- One of four free-swinging knives under a mower's rotating carrier, at 3,600 rpm, clockwise seen from above.
- Pivot: 160 mm from the spin axis, on a 16 mm bush that leaves 3.6 mm of height below the carrier.
- The pivot bolt's head reaches 12.5 mm below the carrier and must not drag in the stubble.
- The housing's bore has a radius of 261 mm. The cut should be about 500 mm wide.
- A knife that hits a stone must be able to fold back under the carrier.
- It should lift flattened grass and throw the cuttings outward.
- Sand, stones and wet grass; sharpened by the user. 1,200 a year.

The tip runs at over 90 m/s, so the knife's own pull governs: about 0.107 kg at 202 mm gives 3 kN. The blade must also run below the bolt's head. I crank it down by 12 mm, which puts the edge 3 mm under the head while the knife lies level. At speed the pull tips the knife up through its play, 3.6 - 3.04 = 0.56 mm over the 34 mm between the bush's flange and the carrier's end, and springs the crank about as much again. The tip then rises about 3.5 mm, level with the head's underside, and the inner end of the edge about 2 mm. The pull also acts about 10 mm below the middle of the carrier's plate, and bends its arm, 40 mm wide and 4.76 mm thick, up by about 2° at the pivot. That lifts the inner end by 1.8 mm more, to about 0.7 mm above the head's underside, so the head drags in the stubble: as drawn, the knife misses this need. The crank must go down by 16 mm, at 40° instead of 30° so that it still ends short of the bevel. The edge then lies 7.1 mm under the head while level; at speed its inner end rises about 4.6 mm, with the arm bent by about 2.5°, and the head clears by about 2 mm.

That offset makes the pull bend the upper knee, at about 350 MPa in a section 40 mm wide and 3.04 mm thick. Plain structural steel would be at its yield point. 42CrMo4, hardened to 44 HRC, has ample reserve, also for the 470 MPa or so of a 16 mm crank, and keeps an edge.

The blank is laser-cut, then cranked and folded while soft, hardened, and ground. It reaches 89 mm from the pivot, for a 500 mm cut. The leading edge has a 25° bevel over the outer 37 mm, with a 0.4 mm land. Behind it a wing is turned up by 30° to lift the grass. It stays about 5 mm below the carrier, so the knife can fold back.

The part in FreeCAD (millimetres):

```python
"""Knife. The edge toward -y leads, and is bevelled."""

from math import cos, radians, sin, tan

import FreeCAD as App
import Part
from FreeCAD import Vector

T_PLATE = 3.04
KNIFE_L = 89
KNIFE_W = 40
KNIFE_DROP, KNIFE_RAMP, KNIFE_KNEE, KNIFE_BEND_R, BEVEL, BEVEL_FROM, BEVEL_LAND = 12, 30, 24, 7, 25, 52, 0.4
WING_FROM, WING_TO, WING_W, WING_ANGLE = 58, 84, 16, 30
KNIFE_BUSH_D = 16


def polar(radius, angle):
    return radius * cos(radians(angle)), radius * sin(radians(angle))


def outline(points, radii):
    """A polygon, each corner rounded to its radius; 0 leaves it sharp."""
    corners = []
    for k, (p, r) in enumerate(zip(points, radii)):
        if r:
            before = (points[k - 1] - p).normalize()
            after = (points[(k + 1) % len(points)] - p).normalize()
            half = before.getAngle(after) / 2
            start = p + before * (r / tan(half))
            middle = p + (before + after).normalize() * (r / sin(half) - r)
            end = p + after * (r / tan(half))
            corners.append((start, middle, end))
        else:
            corners.append((p,))
    edges = []
    for corner, following in zip(corners, corners[1:] + corners[:1]):
        if len(corner) == 3:
            edges.append(Part.Arc(*corner).toShape())
        edges.append(Part.LineSegment(corner[-1], following[0]).toShape())
    return Part.Face(Part.Wire(edges))


def bent_section(normal, path, t, r):
    """The edge view of a folded sheet: the metal lies left of the path, with an inside radius r at each corner."""
    ways = [(b - a).normalize() for a, b in zip(path, path[1:])]
    left = [normal.cross(w) for w in ways]
    far = [p + (a + b) * (t / (1 + a.dot(b))) for p, a, b in zip(path, left[:1] + left, left + left[-1:])]
    path_radii, far_radii = [0], [0]
    for a, b in zip(ways, ways[1:]):
        turns_left = a.cross(b).dot(normal) > 0
        path_radii.append(r + t if turns_left else r)
        far_radii.append(r if turns_left else r + t)
    path_radii.append(0)
    far_radii.append(0)
    return outline(path + far[::-1], path_radii + far_radii[::-1])


def make_knife_blank():
    """Cranked down, so that the pivot bolt's head rides above the cut while the knife lies level; the wing behind lifts the grass and throws the cuttings. Its origin is the pivot, on the underside."""
    ramp_end = KNIFE_KNEE + KNIFE_DROP / tan(radians(KNIFE_RAMP))
    side = KNIFE_W / 2
    path = [
        Vector(0, side, 0),
        Vector(KNIFE_KNEE, side, 0),
        Vector(ramp_end, side, -KNIFE_DROP),
        Vector(KNIFE_L, side, -KNIFE_DROP),
    ]
    blade = bent_section(Vector(0, -1, 0), path, T_PLATE, KNIFE_BEND_R).extrude(Vector(0, -KNIFE_W, 0))

    knee = Vector(WING_FROM, KNIFE_W / 2 + T_PLATE, -KNIFE_DROP)
    path = [Vector(WING_FROM, 0, -KNIFE_DROP), knee, knee + Vector(0, *polar(WING_W, WING_ANGLE))]
    wing = bent_section(Vector(1, 0, 0), path, T_PLATE, KNIFE_BEND_R).extrude(Vector(WING_TO - WING_FROM, 0, 0))

    boss = Part.makeCylinder(KNIFE_W / 2, T_PLATE)
    hole = Part.makeCylinder((KNIFE_BUSH_D + 0.4) / 2, T_PLATE)
    return blade.fuse(wing).removeSplitter().fuse(boss).removeSplitter().cut(hole)


edge, land, run = -KNIFE_W / 2, BEVEL_LAND - KNIFE_DROP, T_PLATE / tan(radians(BEVEL))
wedge = Part.Face(Part.makePolygon([
    Vector(BEVEL_FROM, edge, land),
    Vector(BEVEL_FROM, edge, land + T_PLATE),
    Vector(BEVEL_FROM, edge + run, land + T_PLATE),
    Vector(BEVEL_FROM, edge, land),
])).extrude(Vector(KNIFE_L, 0, 0))

result = make_knife_blank().cut(wedge).removeSplitter()
Part.show(result)
```
